A lift beam rises 100 mm and must stay upright when its load sits on one edge. Two posts fixed in the beam guide it; design the post.

z = 0 is the beam's underside. The beam has a 20 mm plate at z = 0 to 20 and a 15 mm plate at z = 110 to 125, both bored to suit you. A platform closes the top at z = 125.

The post slides in two greased bronze bushes of 50 mm bore. With the lift down they lie at z = −32 to −76 and −156 to −200. Two proximity switches with 12 mm heads look at the post, centred at z = −290 and −210 with the lift down. The first must see it then; the second must have lost it when the lift is fully up.

Moment on one post: 3.9 kN m. Dusty hall. 240 a year.

Bending decides the steel. A 49.9 mm shank under 3.9 kN m sees 3.9 × 10⁶ / 12,200 = 320 MPa. That is too near the yield of plain carbon steel, so the post is turned from heat-treated 42CrMo4. The shank is hardened and ground for the bushes.

The switches settle the length below the beam at 300 mm. Lowered, the post covers the first switch's head, which ends at −296. Raised, it clears the second, whose head then starts at −304. It also still fills the lower bush.

Two pressed seats, 52 mm in the lower plate and 54 mm in the upper, sit 105 mm apart and turn the moment into 37 kN at each plate. The step lets the lower seat pass freely through the upper bore, so the post is pressed only over its last stretch.

A 62 mm head, 4.5 mm thick, lies in the upper plate and is shut in under the platform.

The part in build123d (millimetres):

```python
"""Guide post. Its two seats, 105 apart, take the moment of a load on the platform's edge; its head is shut in under the platform."""

from build123d import *

SLIP = 0.05
BUSH = (50, 60, 18, 66, 4)
POST_L, POST_SEATS, POST_HEAD = 300, (52, 54), (62, 5)  # a post is pressed into both flanges of its beam
LOW_FLANGE = (1120, 130, 20)
BEAM_WEB = (1300, 90, 10)
TOP_FLANGE = (1365, 245, 15)


def corners_of(profile):
    """(radius, z) round a turned section that is given as (diameter, z) or (diameter, z, chamfer)."""
    points = [Vector(p[0] / 2, p[1]) for p in profile]
    out = []
    for k, p in enumerate(points):
        neighbours = (points[k - 1], points[(k + 1) % len(points)])
        out += [p + (q - p).normalized() * profile[k][2] for q in neighbours] if len(profile[k]) > 2 else [p]
    return [(p.X, p.Y) for p in out]


def half_section(profile):
    with BuildSketch(Plane.XZ) as half:
        Polygon(*corners_of(profile), align=None)
    return half.sketch


POST_D, POST_FITS = BUSH[0] - 2 * SLIP, [seat + SLIP for seat in POST_SEATS]
TOP_FLANGE_UP = LOW_FLANGE[2] + BEAM_WEB[1]
POST_NECK = TOP_FLANGE_UP + TOP_FLANGE[2] - POST_HEAD[1]
POST_TOP = POST_NECK + POST_HEAD[1] - 0.5
GUIDE_POST = [(0, -POST_L), (POST_D, -POST_L, 2), (POST_D, -2), (POST_FITS[0], 0), (POST_FITS[0], TOP_FLANGE_UP - 2), (POST_FITS[1], TOP_FLANGE_UP), (POST_FITS[1], POST_NECK),
              (POST_HEAD[0], POST_NECK), (POST_HEAD[0], POST_TOP, 0.5), (0, POST_TOP)]

with BuildPart() as post:
    revolve(half_section(GUIDE_POST), Axis.Z)

result = post.part
```
